Design the underside cover of a 230 g quadcopter. Behind it sit a video module that gives off 1.5 W and a camera that watches the ground. Heights are above the ground, y runs toward the tail.
- Body bosses to fix to: (±6, -38) and (±13, 40), ending at 11.4 mm, for 1.4 x 4 mm thread-forming screws with heads 2.7 mm across.
- Body edge to meet: 41 mm wide from y = 1.5 to 46.5, at a height of 15.4 mm, and 11.6 behind y = 16. In front of it the body is a box 37 mm wide, to y = -43.4, with its floor at 14.5; its lower edges must be covered too.
- Heat plate above the cover: 32 x 44 mm, y = -10.5 to 33.5, underside at 8.75 mm.
- Ground camera: 8 x 8 mm body, 5 mm lens, at (0, -26), looking down.
- Two rubber feet, 6 mm across and 1.5 mm high, at (±7, 8), must stand on the ground and carry the tail in landings.
- Dry outdoor use; 60,000 a year.

The heat plate leaves little height, so the floor is a plain 1.1 mm wall with its inner face at 8.3 mm, 0.45 mm under the plate. Eighteen slots of 13 x 1.4 mm with round ends, in two rows, open about 320 mm² under the plate and just in front of it.

The feet must reach lower than that floor. A rounded saddle across the belly drops to 5 mm, and two hollow bosses go on down to 1.5 mm, where the rubber feet stick. The ground camera sits in a raised square seat with a window for its lens.

Four cups rise to the body's bosses and sink the screw heads inside the cover. ABS, moulded in a two-plate tool, suits the volume, and everything draws vertically. The rim follows the body's stepped edge, and the main inside corners are rounded 0.55 mm because the feet bring the landing shocks in here.

CAD program (CadQuery, mm):

```python
"""Belly cover."""

import math
import cadquery as cq

WALL = 1.1
CORNER_R, ROOT_R = 0.55, 0.3  # inside corners: half a wall between walls, a quarter at the roots of ribs and beside what is seated there
DRAFT = math.tan(math.radians(0.7))  # of walls
CLEAR = 1.65
HEAD_ROOM = 3.2
RIM_Z = 11.6
TUNNEL_Y = (-26.3, 46.5)
BAY_FRONT = -43.4
BAND_HALF = 20.5
BELLY_SCREWS = [(-6, -38), (6, -38), (-13, 40), (13, 40)]
UNDER_BOSS_Z = 11.4
BELLY_Z = 7.2
FOOT_AT, FOOT_D, FOOT_H, FLOW_Y, FLOW_W, FLOW_D = [(-7, 8), (7, 8)], 6, 1.5, -26, 8, 5


def block(x0, x1, y0, y1, front_r, back_r, *levels):
    """A solid through one rounded oblong at several levels (height, offset)."""
    wires = []
    for z, grow in levels:
        left, right, front, back = x0 - grow, x1 + grow, y0 - grow, y1 + grow
        f, b = front_r + grow, back_r + grow
        wires.append(
            cq.Workplane(origin=(0, 0, z))
            .moveTo(left + f, front)
            .lineTo(right - f, front)
            .tangentArcPoint((right, front + f), relative=False)
            .lineTo(right, back - b)
            .tangentArcPoint((right - b, back), relative=False)
            .lineTo(left + b, back)
            .tangentArcPoint((left, back - b), relative=False)
            .lineTo(left, front + f)
            .tangentArcPoint((left + f, front), relative=False)
            .close()
            .val()
        )
    return cq.Workplane(obj=cq.Solid.makeLoft(wires, True))


def peg(x, y, root, tip, d, lean=DRAFT):
    """A round boss or core pin, d across at its root."""
    foot, high = cq.Plane((x, y, root), (0.6, 0.8, 0), (0, 0, tip - root)), abs(tip - root)
    cone = cq.Solid.makeCone(d / 2, d / 2 - lean * high, high)
    return cq.Workplane(obj=cone.moved(cq.Location(foot)))


def inside_corner(edge, part):
    """Whether two faces meet in a notch at this edge."""
    faces = edge.ancestors(part, "Face").Faces()
    if len(faces) != 2:
        return False
    point = edge.positionAt(0.5)
    a, b = (face.normalAt(point) for face in faces)
    return a.cross(b).Length > 0.3 and part.isInside(point + (a - b) * 0.01)


def belly(wall):
    x = BAND_HALF
    levels = [(BELLY_Z + wall, -2.4 - wall * 0.5), (9 + wall * 0.5, -0.7 - wall), (18 + wall, -wall)]
    return block(-x, x, BAY_FRONT - 1.8, TUNNEL_Y[1], 7, 4, *levels)


BELLY_SEAM = [(-55, 17.5), (1.4, 17.5), (3.4, 15.3), (15.8, 15.3), (16, RIM_Z), (55, RIM_Z)]


def saddle(wall):
    """The rounded rest across the belly."""
    arc = [(1 + wall, 12 + wall), (1.6 + wall, 5 + wall), (14 - wall, 5 + wall), (14.6 - wall, 12 + wall)]
    rest = cq.Workplane("YZ").polyline(arc).close().extrude(22, both=True)
    rest = rest.edges("|X").edges("<Z").fillet(5.5 - wall)
    return rest.intersect(block(-20, 20, -5, 20, 2, 2, (4, -0.75 - wall), (14, 0.1 - wall)))


cup = block(11.5, 17, -40, -31.5, 1.8, 1.8, (4, -0.1 * (BELLY_Z - 3)), (BELLY_Z + 1, 0))
cup_room = block(12.6, 15.9, -38.9, -32.6, 1.1, 1.1, (4 + WALL, -0.1 * (BELLY_Z - 2 - WALL)), (BELLY_Z + 2, 0))

cover = belly(0).union(saddle(0)).union(cup).union(cup.mirror("YZ"))
for x, y in FOOT_AT:
    cover = cover.union(peg(x, y, 6.5, FOOT_H, FOOT_D + 1.4, 0.1))
cover = cover.cut(belly(WALL)).cut(saddle(WALL)).cut(cup_room).cut(cup_room.mirror("YZ"))
for x, y in FOOT_AT:
    cover = cover.cut(peg(x, y, 7.5, FOOT_H + WALL, 5.4, 0.1))

# screw cups, the downward camera's seat and vents
for x, y in BELLY_SCREWS:
    cover = cover.union(peg(x, y, BELLY_Z + 0.5, UNDER_BOSS_Z, 5.4))
seat = cq.Workplane(origin=(0, FLOW_Y, BELLY_Z + 0.5)).rect(10.4, 10.4).extrude(2.5).edges("|Z").fillet(1)
cover = cover.union(seat)

solid = cover.solids().val()
cover = cover.edges().filter(lambda e: 0 <= e.positionAt(0.5).z <= 9 and inside_corner(e, solid)).fillet(CORNER_R)

under_seam = cq.Workplane("YZ").polyline([*BELLY_SEAM, (55, -20), (-55, -20)]).close().extrude(60, both=True)
cover = cover.intersect(under_seam)

for x, y in BELLY_SCREWS:
    head = peg(x, y, BELLY_Z - 1, UNDER_BOSS_Z - WALL, HEAD_ROOM + 0.2).faces(">Z").edges().fillet(ROOT_R)
    cover = cover.cut(head)
cover = cover.cut(
    cq.Workplane(origin=(0, 0, BELLY_Z)).pushPoints(BELLY_SCREWS).circle(CLEAR / 2).extrude(UNDER_BOSS_Z - BELLY_Z)
)

flow = cq.Workplane(origin=(0, FLOW_Y, BELLY_Z + WALL))
cover = cover.cut(flow.rect(FLOW_W + 0.2, FLOW_W + 0.2).extrude(6))
cover = cover.cut(
    cq.Workplane(origin=(0, FLOW_Y, BELLY_Z + WALL)).circle(FLOW_D / 2 + 0.1).extrude(-3)
)

for y in (-9, 26):
    vents = cq.Workplane(origin=(0, y, BELLY_Z - 1)).rarray(3.2, 1, 9, 1).slot2D(13, 1.4, 90).extrude(3)
    cover = cover.cut(vents)

result = cover
```
